An upright circuit board carries the three-digit number display of a floppy drive emulator. Seen from behind, in mm from the display's centre:

- Display: 22.5 wide, 10 high, on the front side. Twelve 0.5 mm leads in two rows of six, 2.54 apart; rows 7.62 apart.
- A four-way plug header, 9.9 × 4.5, pins 0.5 square at 2 mm pitch, goes on the rear. The lead runs straight back, through free room at the right.
- The board stands on the case's floor, 14.3 below. The lid is 7.1 above, the case's wall 15.7 to the right, another board 22.3 to the left. Guides 5.8 high rise from the floor beside the board, their faces 14.8 to the right and 20.4 to the left.
- Ribs 1.2 wide hold it front and rear, centred 12.3 to the right and 17.9 to the left. The rear ones hang from the lid and end 5.9 below the display's centre.
- A stray push on the display reaches 100 N.

Yearly quantity: 20,000.

A push of 100 N has to cross from the display to ribs 30.2 mm apart, so the board works as a short beam. In 1.6 mm FR4 the bending moment is 100 × 12.3 × 17.9 / 30.2 = 729 N·mm. Across two solder holes the section modulus is 8.3 mm³, which gives about 90 MPa, well within what FR4 bears.

The board is 35 mm wide, so its edges pass the ribs' centres by 2.4 mm on both sides and the ribs bear fully. It stands 21 mm high from the floor and stops 0.4 mm under the lid.

The plug header sits 7 mm to the right and 10 mm down, below the display's lower row of joints. All sixteen holes are 0.8 mm, for 0.5 mm leads. The outline is routed with 1 mm corners.

The model, in FreeCAD:

```python
"""Display board. Its origin lies behind the middle of the display, which sits on the underside."""

import FreeCAD as App
import Part
from FreeCAD import Vector

WALL = 2
CORNER_R = 1
BOARD_T = 1.6
PITCH = 2.54
LEAD_HOLE = 0.8
DISPLAY_Z = 16.3
DISPLAY_ROWS = 3 * PITCH
PANEL_W, PANEL_H, PANEL_SHIFT = 35, 21, 2.8
LEAD_PITCH = 2
LEAD_PANEL = (7, -10)

board = Part.makeBox(
    PANEL_W, PANEL_H, BOARD_T, Vector(-PANEL_W / 2 - PANEL_SHIFT, WALL - DISPLAY_Z, 0)
)
upright = [e for e in board.Edges if e.BoundBox.ZLength > BOARD_T / 2]
board = board.makeFillet(CORNER_R, upright)

points = [
    ((i - 2.5) * PITCH, y)
    for i in range(6)
    for y in (-DISPLAY_ROWS / 2, DISPLAY_ROWS / 2)
]
points += [(LEAD_PANEL[0] + (i - 1.5) * LEAD_PITCH, LEAD_PANEL[1]) for i in range(4)]
holes = [
    Part.makeCylinder(LEAD_HOLE / 2, BOARD_T + 2, Vector(x, y, -1)) for x, y in points
]
board = board.cut(Part.makeCompound(holes))

result = board
Part.show(result)
```
